At each front corner of a small tracked robot, a side plate, a cross bar and a belt tensioner meet in this part. Take the cross bar's underside and the side plate's inner face as datums. The bar sits on top, with two M6 screws coming down 10 mm from the plate's face and 22 mm apart fore and aft; two M6 screws come through the plate at the same fore-and-aft positions, 31 mm below the bar. An M6 tension screw runs fore and aft 48 mm below the bar and 10 mm from the plate; its head bears on the front and pulls a sliding block forward with up to 750 N. That block comes to within 10 mm of the rear pair of screws. The yearly need is 600, for wet outdoor use.

Three screw directions meet here, so a solid block is simpler than a folded bracket. I saw it from 20 × 40 mm flat bar of 6061-T6, 60 mm long, and the bar's own faces meet the side plate and the tension screw's head; of the mating faces, only the one under the cross bar is sawn. The 20 mm width puts the screws from above and the tension screw on its middle line.

The holes must miss each other. The upper threads are 13 mm deep and drilled to 16, which leaves 12 mm above the cross threads. The tension screw's 6.6 mm clearance hole passes about 11 mm below those. The rear face stands 9 mm behind the rear screws, so the sliding block stops 1 mm short of it.

The belt pulls 17 mm below the plate's screws: 750 N × 17 mm = 12.8 N m, or about 580 N on each of two screws 22 mm apart. With its 375 N share of the direct pull, each carries about 690 N.

The model, in FreeCAD:

```python
"""Corner block. Joins side plate and cross bar, and anchors the tension screw; about its own middle in x.

y points forward and z up from the ground. The cross bar's underside is at z = 105, the side plate's inner face at x = 10 on the robot's right and x = -10 on its left.
"""

import FreeCAD as App
import Part
from FreeCAD import Vector

PLATE_Z = (16, 105)
CORNER_W, CORNER_Y, CORNER_LOW, CORNER_SCREWS, CORNER_SCREW_Z = 20, (247, 287), 45, (256, 278), 74
BELT_BACK = 2
TREAD_T = 5
WHEEL_D = 100
WHEEL_Z = WHEEL_D / 2 + BELT_BACK + TREAD_T
PITCH = {3: 0.5, 4: 0.7, 5: 0.8, 6: 1, 8: 1.25, 10: 1.5}
CLEAR = {3: 3.4, 4: 4.5, 5: 5.5, 6: 6.6, 8: 9}
RIGHT = Vector(1, 0, 0)
AHEAD = Vector(0, 1, 0)


def tapped(d, depth):
    """A blind tapped hole below z = 0, drilled three pitches deeper."""
    pitch = PITCH[d]
    thread = Part.makeCylinder(d / 2, depth, Vector(0, 0, -depth))
    drill = Part.makeCylinder(round(d - pitch, 1) / 2, 3 * pitch, Vector(0, 0, -depth - 3 * pitch))
    return thread.fuse(drill)


length = CORNER_Y[1] - CORNER_Y[0]
block = Part.makeBox(CORNER_W, length, PLATE_Z[1] - CORNER_LOW, Vector(-CORNER_W / 2, CORNER_Y[0], CORNER_LOW))
for y in CORNER_SCREWS:
    block = block.cut(tapped(6, 13).translated(Vector(0, y, PLATE_Z[1])))
for y in CORNER_SCREWS:
    block = block.cut(Part.makeCylinder(6 / 2, CORNER_W + 2, Vector(-CORNER_W / 2 - 1, y, CORNER_SCREW_Z), RIGHT))  # M6
block = block.cut(Part.makeCylinder(CLEAR[6] / 2, length + 2, Vector(0, CORNER_Y[0] - 1, WHEEL_Z), AHEAD))

result = block
Part.show(result)
```
